- Softens the end stops of a robot's shoulder and elbow; the same piece must serve both joints.
- It sits on a lug 10 × 10 mm and 8 high, with 2 mm corners and a 1 mm root fillet. The lug's centre is 62.5 mm from the joint axis.
- The shoulder's lug is plain steel. The elbow's is cast with 3° of draft and stands in a radial rib 10 wide and 5 high, which runs out on both sides.
- Both lugs point down, and the buffer is glued on.
- Either flank meets a screw head 13 mm across. Contact must start when the head's centre is 19.5 mm from the lug's centre line.
- Room: no nearer to the joint axis than 55 mm, and 9 mm high from the lug's root.
- Worst blow: 66 J at the shoulder.
- 3,000 a year, indoors at 5 to 40 °C.

Contact at 19.5 mm, less half the screw head, puts the pad face 13 mm from the lug's centre. With a 10 mm lug that leaves 8 mm of urethane on each side. TPU can be injection moulded and stands repeated squeezing.

Two loose pads would need placing by eye, so both are one boot. The elbow's rib blocks the lower 5 mm of the lug's inner and outer sides. The boot is notched there, and two straps 3 mm high join the pads round the lug's tip. The same notch does no harm on the plain shoulder lug.

The boot is 13 mm wide radially, so its inner edge stays at 56 mm from the axis. It is 8 mm high, flush with the lug. The inside follows the cast lug's 3° draft and root fillet, so near the tip it grips the straight steel lug by up to 0.4 mm a side. The cast lug's draft gives no such grip, so glue must keep the boot from slipping down. The outside has 0.5° for the mould.

The boot can't soak up the worst blow. Squeezed to half its 8 mm at a mean of some 10 MPa, even over its whole 13 × 8 mm face, a pad takes about 104 mm² × 10 MPa × 4 mm = 4 J of the 66 J. The full blow would need some 13 cm³ of urethane, and a pad has 0.8 cm³. A hard stop behind the boot doesn't cure this within the brief. A head 13 mm across is that of an M8 screw, which even in class 12.9 shears at about 36.6 mm² × 0.6 × 1220 MPa = 27 kN. To take the other 62 J, screw and lug would have to give 62 J / 27 kN = 2.3 mm at that full load, and neither an 8 mm screw nor a lug 8 mm high can be counted on to bend so far unbroken.

So the worst blow is not met, and the arm could break through its stop. The lead engineer must choose before the boot is made: either room for some 13 cm³ of urethane on each side, with a lug and screw to match, or a safe limit on the shoulder's speed. The blow falls with the square of the speed, so the limit would be about a quarter of the present speed: 66 J / 16 = 4 J, which is all that this boot takes. That holds only if the drive is also cut off before the stop: at its peak of 178 N m it pushes there with 178 N m / 62.5 mm = 2.8 kN, and the boot bears only some 104 mm² × 10 MPa = 1 kN. After a harder crash the boot must be changed, at the shoulder together with its steel lug and the screw.

CAD program (build123d, mm):

```python
"""Stop buffer, drawn tip up: the origin is the centre of the lug's root, and x is radial to the joint."""

from build123d import *

STOP_LUG, STOP_BOOT, STOP_LUG_H, STOP_CORNER, STOP_ROOT_R = (10, 10), (13, 26), 8, 2, 1  # a lug in a urethane boot: steel at the shoulder, cast at the elbow
STOP_RIB_L, STOP_RIB_H, STOP_DRAFT = 26, 5, 3  # the cast lug stands in a rib that grows out of the elbow boss; the boot straddles it


def above(z):
    return Plane.XY.offset(z)


CENTRE = [(0, 0)]


def block(size, z0, z1, r=0, at=CENTRE, mode=Mode.ADD, taper=0):
    with BuildSketch(above(z0)) as sketch:
        with Locations(*at):
            RectangleRounded(*size, r) if r else Rectangle(*size)
    extrude(sketch.sketch, z1 - z0, taper=taper, mode=mode)


def stop_lug(draft, length=STOP_LUG[0], height=STOP_LUG_H):
    """Stands on z = 0, with a fillet round its root."""
    with BuildPart() as lug:
        block((2 * length, STOP_BOOT[1]), -STOP_ROOT_R, 0)
        block((length, STOP_LUG[1]), 0, height, STOP_CORNER, taper=draft)
        fillet(lug.faces().filter_by(Plane.XY).sort_by(Axis.Z)[1].inner_wires()[0].edges(), STOP_ROOT_R)
        split(bisect_by=Plane.XY)
    return lug.part


def ribbed_stop_lug():
    with BuildPart() as lug:
        add(stop_lug(STOP_DRAFT, STOP_RIB_L, STOP_RIB_H))
        block(STOP_LUG, 0, STOP_LUG_H, STOP_CORNER, taper=STOP_DRAFT)
    return lug.part


def stop_buffer_outside():
    with BuildPart() as body:
        block(STOP_BOOT, 0, STOP_LUG_H, STOP_CORNER, taper=0.5)
    return body.part


with BuildPart() as boot:
    add(stop_buffer_outside())
    add(ribbed_stop_lug(), mode=Mode.SUBTRACT)

result = boot.part
```
